Job: line the upright edges of the doorways in a refrigerated cart, so that the cold inner wall doesn't chill the outer one.

Measure from the outer face of the front wall and the doorway's edge. The doorway is 660 x 558 mm. The outer steel sheet starts at the face; the inner sheet's cold side is 50.8 mm behind it. Both sheets are cut 0.2 mm back from the doorway's edge. Polyurethane foam is poured between them and must not leak out. The part meets similar linings at the doorway's top and bottom.

The door's gasket lands on the outer face from 15.7 mm outside the doorway's edge, and must lie flat there. Keep the clear width above 640 mm.

One side is at about 3 °C, the other at 24 °C, and it is wiped daily. There are four in a cart: 2,000 a year.

Heat is the first concern, so the lining is PVC. With 2 mm of it over 50 mm, at 0.16 W/mK and 20 K, 0.13 W passes per metre. A 0.8 mm stainless return would pass about 5 W.

The section is constant, so I extrude it and saw 45 degree mitres at both ends, to meet the linings above and below. Its length is 558 mm along the doorway's edge.

A leg 2 mm thick runs 52 mm back from the face, just past the inner sheet, and so closes the foam's space. A lip 8 mm wide laps the outer sheet, covers its cut edge and stops the profile from being pushed inward. It stays 7.7 mm clear of the gasket. Two legs leave 656 mm of clear width. The foam bonds the part in place, so it needs no screws.

The model, in CadQuery:

```python
"""Short breaker."""

import cadquery as cq

WALL = 50  # foam, with its skin
OPEN_H = 558
BREAKER_T, BREAKER_LIP = 2, 8

BREAKER = [(0, 0), (BREAKER_LIP, 0), (BREAKER_LIP, BREAKER_T), (-BREAKER_T, BREAKER_T), (-BREAKER_T, -WALL - 2), (0, -WALL - 2)]
length = OPEN_H

mitre = (
    cq.Workplane("XY")
    .polyline([(30 - length / 2, -30), (length / 2 - 30, -30), (length / 2 + 30, 30), (-30 - length / 2, 30)])
    .close()
    .extrude(99, both=True)
)

result = (
    cq.Workplane("YZ")
    .polyline(BREAKER)
    .close()
    .extrude(length / 2 + 30, both=True)
    .intersect(mitre)
)
```
